- Closes the lower rear of a robot's steel hull, 372 mm wide, and carries two round sockets.
- Datum: the hull's upper rear edge, at mid-width. The rear slopes down from it at 28° for 247 mm, then drops straight for 54 mm.
- A separate panel covers the first 140 mm of the slope. Foam tape 9 mm wide lies under the seam, centred at 141 mm.
- Ledges inside the hull are tapped M5, 168.5 mm to each side, at 158 and 224 mm down the slope.
- An M20 socket goes 12 mm left of the middle at 205 mm; an M16 socket 112 mm right at 168 mm.
- Loads: plugs pushed and pulled by hand.
- Splashes and mud. It comes off for service. Ten a year, at low cost.

Slope and tail can be closed by one sheet with a single bend of 62°. That avoids a seam along the corner between them, and the bend stiffens the sheet between its screws.

I choose 2 mm mild steel, laser-cut, bent and powder-coated. It is cheap, needs no tooling, and is stiff enough for a plug pushed in by hand. The bend has a 3 mm inside radius.

The sheet is as wide as the hull, so it covers the side walls' edges. It starts 142 mm down the slope. That leaves a 2 mm seam to the panel above, over the middle of the foam tape. The upper screws sit 16 mm below this edge and press it onto the tape.

Four 5.5 mm holes take the M5 screws. The sockets get 20.4 and 16.4 mm holes, 0.4 mm over their threads.

CAD program (FreeCAD, mm):

```python
"""Rear cover, drawn where it sits on the robot: x to the robot's right, y forward, z up from the ground. The brief's datum, the hull's upper rear edge at mid-width, is at (0, -285, 328)."""

import FreeCAD as App
import Part
from FreeCAD import Vector
from math import cos, radians, sin, tan

CLEAR = {2.5: 2.9, 3: 3.4, 4: 4.5, 5: 5.5, 6: 6.6, 8: 9, 10: 11, 12: 12.2, 16: 16.5}
PORTS = {"outlet": 22, "arm": 22, "bus": 20, "pendant": 16, "charge": 16, "link": 12}  # threads of the round connectors; those of one size are keyed apart
PANEL_PLAY = 0.4
HULL_HALF = 186
HULL_WALL = 5
COVER_T = 2
HULL_IN = HULL_HALF - HULL_WALL
HULL_TOP = 328
CHIN_Z = 158
TOP_REAR = -285
TAIL_Y = -503
REAR_SLOPE = 28
PANEL_LENGTH = 140
LEDGE_W = 25
LEDGE_X = HULL_IN - LEDGE_W / 2
REAR_SCREWS = (24, 124, 158, 224)
BUS_AT, CHARGE_AT = (-12, 205), (112, 168)
BEND_R = 3

TAIL_Z = HULL_TOP - (TOP_REAR - TAIL_Y) * tan(radians(REAR_SLOPE))
REAR_NORMAL = Vector(0, -sin(radians(REAR_SLOPE)), cos(radians(REAR_SLOPE)))


def on_rear(spot):
    """The point on the rear face at x and a distance down the slope from the hull's upper rear edge."""
    x, down = spot
    return Vector(x, TOP_REAR - down * cos(radians(REAR_SLOPE)), HULL_TOP - down * sin(radians(REAR_SLOPE)))


def ledge_spots(places):
    return [(s * LEDGE_X, place) for s in (-1, 1) for place in places]


def round_edge(shape, middle, radius):
    """Rounds the edge whose middle is at a point."""
    edges = [e for e in shape.Edges if e.CenterOfMass.distanceToPoint(middle) < 0.01]
    return shape.makeFillet(radius, edges)


def drill(shape, spots, d):
    """Holes through the sheet, square to the rear face."""
    holes = [Part.makeCylinder(d / 2, COVER_T + 2, on_rear(spot) + REAR_NORMAL, -REAR_NORMAL) for spot in spots]
    return shape.cut(holes)


# The section of the bent sheet
seam = on_rear((0, PANEL_LENGTH + 2))
seam_in = seam - REAR_NORMAL * COVER_T
bend = Vector(0, TAIL_Y, TAIL_Z)
bend_in = bend + Vector(0, COVER_T, -COVER_T * tan(radians((90 - REAR_SLOPE) / 2)))
corners = [Vector(0, TAIL_Y + COVER_T, CHIN_Z), bend_in, seam_in, seam, bend, Vector(0, TAIL_Y, CHIN_Z)]
section = Part.Face(Part.makePolygon(corners + corners[:1]))
section.translate(Vector(-HULL_HALF, 0, 0))

part = section.extrude(Vector(2 * HULL_HALF, 0, 0))
part = round_edge(part, bend, BEND_R + COVER_T)
part = round_edge(part, bend_in, BEND_R)

part = drill(part, ledge_spots(REAR_SCREWS[2:]), CLEAR[5])
part = drill(part, [BUS_AT], PORTS["bus"] + PANEL_PLAY)
part = drill(part, [CHARGE_AT], PORTS["charge"] + PANEL_PLAY)

result = part
Part.show(result)
```
